This beam closes the top of a portal over a treatment table and holds the upper edge of an electrics box.

Datum: the beam's centre, x to the right.

- Uprights: 76.2 mm wide, inner faces 914.4 mm apart. Four M8 screws come through each, on a 38.1 mm square about the beam's centre, and project 24 mm.
- Box: M6 screws into the rear face, 19 mm below centre, at x = -290, 0 and 290.
- Cable clips: M4 into the rear face, 19 mm above centre, at x = -330 and 150.
- Two 3 mm lamp wires come up from the box at x = -165 and must reach both ends, hidden, 19 mm below centre.
- An M4 earth connection is needed underneath at x = 295.
- Racking puts up to 75 N m on each end.
- Yearly need: 24.

Box screws and cable clips need two separate rows on the rear face, and the end screws form a 38.1 mm square. A 76.2 mm square slotted profile in 6063-T6 has both: two slots on each face and four cores on that square. A bar half as high would have one row and two cores.

It is sawn to 914.4 mm and each core is tapped M8, 30 mm deep. At 75 N m, each of the two screws in tension carries 75 / 0.0381 / 2 = 1 kN, which 24 mm of thread in aluminium holds easily.

The profile's hollow hides the lamp wires. They enter through a 12 mm hole in the underside, midway between the slots, with room for a grommet. A 6 mm hole at x = 295 takes an M4 rivet nut for the earth wire. Both go through the outer wall only. The bar is anodised black. Anodising insulates, so the rivet nut must have a knurled body that cuts through it to bare metal, and the earth path is measured once the nut is set.

The part in FreeCAD (millimetres):

```python
"""Top beam. Its length runs along z, which is the brief's x; here x points to the rear and y up."""

import FreeCAD as App
import Part
from FreeCAD import Vector

BACK = Vector(0, 1, 0)
UP = Vector(0, 0, 1)
DOWN = Vector(0, 0, -1)
BOTH = (-1, 1)
CELL = 38.1
BAR, PORT = 2 * CELL, CELL / 2  # face of two cells; a slot or screw port from the face's middle
SLOT_W, SLOT_LIP, SLOT_DEPTH, SLOT_ROOM, SLOT_FLOOR = 8.1, 4.5, 12.2, 20, 10
PORT_D, PROFILE_WALL, PROFILE_R, CORNER_VOID, PORT_THREAD = 6.8, 2.5, 3, 4.5, 30
WAY_D = 12
WALL_DRILL = PROFILE_WALL + 2
CLEAR_W = 914.4
WAY_X = -165
BOND_X = 295
BOND_HOLE = 6

start = -CLEAR_W / 2
length = CLEAR_W


def prism(points):
    """A closed outline through (x, y), extruded over the beam's length."""
    corners = [Vector(x, y, start) for x, y in points]
    return Part.Face(Part.makePolygon(corners + corners[:1])).extrude(UP * length)


def profile():
    """T-slot profile, two cells wide and two high."""
    neck, slant = PORT - SLOT_DEPTH, (SLOT_ROOM - SLOT_FLOOR) / 2
    half = [(SLOT_W / 2, 0), (SLOT_W / 2, -SLOT_LIP), (SLOT_ROOM / 2, -SLOT_LIP), (SLOT_ROOM / 2, slant - SLOT_DEPTH), (SLOT_FLOOR / 2, -SLOT_DEPTH)]
    slot = prism([(-x, y) for x, y in half[::-1]] + half)
    quarter = [(neck, CELL - PROFILE_WALL), (neck, CELL - SLOT_DEPTH + slant - 1), (SLOT_DEPTH, CELL - 2 * neck), (SLOT_DEPTH, SLOT_DEPTH + PROFILE_WALL)]
    quarter += [(y, x) for x, y in quarter[::-1]]
    side = quarter + [(x, -y) for x, y in quarter[::-1]]

    block = Part.makeBox(BAR, BAR, length, Vector(-CELL, -CELL, start))
    block = block.makeFillet(PROFILE_R, [e for e in block.Edges if e.BoundBox.ZLength > length / 2])

    voids = [prism(side + [(-x, -y) for x, y in side])]
    for p in (-PORT, PORT):
        for s in BOTH:
            voids.append(slot.rotated(Vector(), UP, 90 - 90 * s).translated(Vector(p, s * CELL, 0)))
            voids.append(slot.rotated(Vector(), UP, -90 * s).translated(Vector(s * CELL, p, 0)))
            voids.append(Part.makeCylinder(PORT_D / 2, length, Vector(p, s * PORT, start)))
    for sx in BOTH:
        for sy in BOTH:
            x, y = sx * (CELL - CORNER_VOID), sy * (CELL - CORNER_VOID)
            voids.append(Part.makeBox(CORNER_VOID, CORNER_VOID, length, Vector(x - CORNER_VOID / 2, y - CORNER_VOID / 2, start)))
    return block.cut(voids)


def ports(z, along):
    return [Part.makeCylinder(8 / 2, PORT_THREAD, Vector(x, y, z), along) for x in (-PORT, PORT) for y in (-PORT, PORT)]


holes = ports(-CLEAR_W / 2, UP) + ports(CLEAR_W / 2, DOWN) + [
    Part.makeCylinder(WAY_D / 2, WALL_DRILL, Vector(0, -CELL, WAY_X), BACK),
    Part.makeCylinder(BOND_HOLE / 2, WALL_DRILL, Vector(0, -CELL, BOND_X), BACK),
]

result = profile().cut(holes)
Part.show(result)
```
